Between a robot arm's elbow and its wrist joint, this part carries up to 150 N m of bending and lets the wires through. From the elbow's shoulder as datum, the wrist joint's face is at 274 mm. Each neighbour reaches in with a round spigot, 74.44 mm in diameter and 20 long, that has four M4 threads 10 mm from its shoulder, at 112.5, 157.5, 247.5 and 292.5 degrees round the axis at both ends; the elbow's shoulder is 80 mm in diameter. The elbow's spigot is also glued. The wrist's is only screwed, so that the wrist comes off, and an O-ring of 1 mm cord, 16 mm from its shoulder, seals it in this part's bore. Camera cables are tied along the outside, so nothing may stand proud. The arm works in wet greenhouse air, and 50 a year are built.

Drawn tube of 80 x 3 mm continues the elbow's outline and is nearly finished as bought. Its 74 mm bore is not true enough for a spigot, so I bore each end to 74.5 for a depth of 21 mm. That leaves 0.06 mm for adhesive or a close slide, and 1 mm beyond the spigot's end.

Four countersunk M4 screws hold each end. Their heads sink 2.2 mm into the 2.75 mm that remains of the wall, so only their edges stand out of the curve, by about 0.25 mm, and cables can pass over them.

The wrist's O-ring slides past four of these holes on its way in, and its cord springs out into each by about 0.25 mm. Sharp inner edges could cut it there, which would let water in to the wires, so I round them by 0.3 mm. The tube fits either way round, so all eight holes are rounded.

The weakest section runs through these holes. There 150 N m gives about 15 MPa, and even three times that at a hole's edge is far below the yield of 6061-T6. The large diameter serves stiffness.

The length is 274 mm, shoulder to shoulder. Paint covers the outside.

CAD program (CadQuery, mm):

```python
"""Forearm tube."""

import math
import cadquery as cq

FOREARM = 395
WRIST_HEIGHT = 102
EDGE = 0.5  # lead-in chamfer
HOLE_ROUND = 0.3  # on the screw holes' inner edges, which the wrist's O-ring slides past
CLEARANCE = 4.5  # M4
SUNK_HEAD = 2.24  # ISO 10642 head, in thread diameters
SMALL_CROSS = 51
LONG_NECK = WRIST_HEIGHT - SMALL_CROSS
ELBOW_REACH = 70
TUBE_D, TUBE_WALL = 80, 3
SPIGOT_D, SPIGOT_LENGTH = 74.5, 20
SCREW_M, SCREW_Z = 4, 10
SCREW_ANGLES = (112.5, 157.5, 247.5, 292.5)
FORE_LENGTH = FOREARM - LONG_NECK - ELBOW_REACH


def polar(radius, angle):
    return radius * math.cos(math.radians(angle)), radius * math.sin(math.radians(angle))


def radial(angle):
    """The plane on the tube that looks outward at this angle about z; its y runs along z."""
    return cq.Plane(origin=(*polar(TUBE_D / 2, angle), 0), xDir=(*polar(1, angle + 90), 0), normal=(*polar(1, angle), 0))


# A drawn tube, bored true at both ends for its spigots.
outer, bore, spigot = TUBE_D / 2, TUBE_D / 2 - TUBE_WALL, SPIGOT_D / 2
seat = SPIGOT_LENGTH + 1
section = [
    (spigot, EDGE), (spigot + EDGE, 0),
    (outer - 0.3, 0), (outer, 0.3),
    (outer, FORE_LENGTH - 0.3), (outer - 0.3, FORE_LENGTH),
    (spigot + EDGE, FORE_LENGTH), (spigot, FORE_LENGTH - EDGE),
    (spigot, FORE_LENGTH - seat), (bore, FORE_LENGTH - seat - 1),
    (bore, seat + 1), (spigot, seat),
]
part = cq.Workplane("XZ").polyline(section).close().revolve(360, (0, 0, 0), (0, 1, 0))

for angle in SCREW_ANGLES:
    part = (
        part.copyWorkplane(cq.Workplane(radial(angle)))
        .pushPoints([(0, SCREW_Z), (0, FORE_LENGTH - SCREW_Z)])
        .cskHole(CLEARANCE, SUNK_HEAD * SCREW_M, 90, depth=TUBE_WALL + 1)
    )

# the screw holes' rims in the bore
result = (
    part.edges()
    .filter(lambda e: e.geomType() == "BSPLINE" and math.hypot(e.Center().x, e.Center().y) < spigot + 1)
    .fillet(HOLE_ROUND)
)
```
